A gate driver needs its own return from the emitter face of an IGBT chip, apart from the load current, and this conductor makes the first step of it, carrying pulses of a few amps. Taking x outwards from the chip's edge and z from the surrounding tracks, the chip's aluminium top is at z = 0.2 and free from x = -2.6 to the edge; the copper strip to be reached runs from x = 3.45 to 4.85. On the way it must stay at least 0.25 off the chip's edge, which can be 430 V away from it, and up to 650 V at the peak of a turn-off, and off the gate's strip at x = 1.25 to 2.65, all later under insulating gel; 400,000 are needed a year.

The crossing shapes this wire: it has to pass over the chip's live edge and the gate's strip in one hop. From a stitch centred at x = -1.4 it rises to about 1.45 over the tracks and comes down to a stitch centred at x = 4.15, the middle of its strip. It clears the chip's edge by 0.33 and the gate strip's far edge by 0.4.

Soft aluminium wire suits the chip's aluminium face and is wedge bonded cold. A diameter of 0.3 gives 0.07 mm², enough for short pulses, and makes stitches only 1.2 long, which fit both the free end of the chip and the 1.4 strip. The bends have a radius of 0.8.

The part in FreeCAD (millimetres):

```python
"""Sense bond. Here x counts outwards from the module's middle, with the chip's edge at x = 25.9; z counts from the tracks."""

import math

import FreeCAD as App
import Part
from FreeCAD import Vector

CERAMIC_L = 31.5
CERAMIC_X = 16
BORDER = 1
SIGNAL_L = 1.4
COPPER_L = CERAMIC_L - 2 * BORDER
COPPER_X = CERAMIC_X - COPPER_L / 2
SENSE_X = COPPER_X + COPPER_L - SIGNAL_L / 2
CHIP_T = 0.2
FINE_D = 0.3
FINE_X = 24.5
LOOP_R = 0.8


def bond_path(d, *stitches):
    """Corners (x, z) of a wire that lies flat on each stitch and loops 4 d high between them."""
    path = []
    for x, z in stitches:
        if path:
            path.append(((path[-1][0] + x - 2 * d) / 2, CHIP_T + 4 * d))
        path += [(x - 2 * d, z + d / 2), (x + 2 * d, z + d / 2)]
    return path


def fillet_polyline(points, radius):
    """Wire through the points, with its inner corners rounded."""
    edges = []
    start = points[0]
    for before, corner, after in zip(points, points[1:], points[2:]):
        u = (before - corner).normalize()
        v = (after - corner).normalize()
        half = u.getAngle(v) / 2
        setback = radius / math.tan(half)
        arc_start = corner + u * setback
        arc_mid = corner + (u + v).normalize() * (radius / math.sin(half) - radius)
        arc_end = corner + v * setback
        edges.append(Part.LineSegment(start, arc_start).toShape())
        edges.append(Part.Arc(arc_start, arc_mid, arc_end).toShape())
        start = arc_end
    edges.append(Part.LineSegment(start, points[-1]).toShape())
    return Part.Wire(edges)


SENSE_PATH = bond_path(FINE_D, (FINE_X, CHIP_T), (SENSE_X, 0))
d = FINE_D
path = [Vector(x, 0, z) for x, z in SENSE_PATH]

# The wedge flattens each stitch onto its pad; the wire is drawn round throughout
line = fillet_polyline(path, LOOP_R)
profile = Part.Wire(Part.Circle(path[0], Vector(1, 0, 0), d / 2).toShape())
wire = line.makePipeShell([profile], True, False)

result = wire
Part.show(result)
```
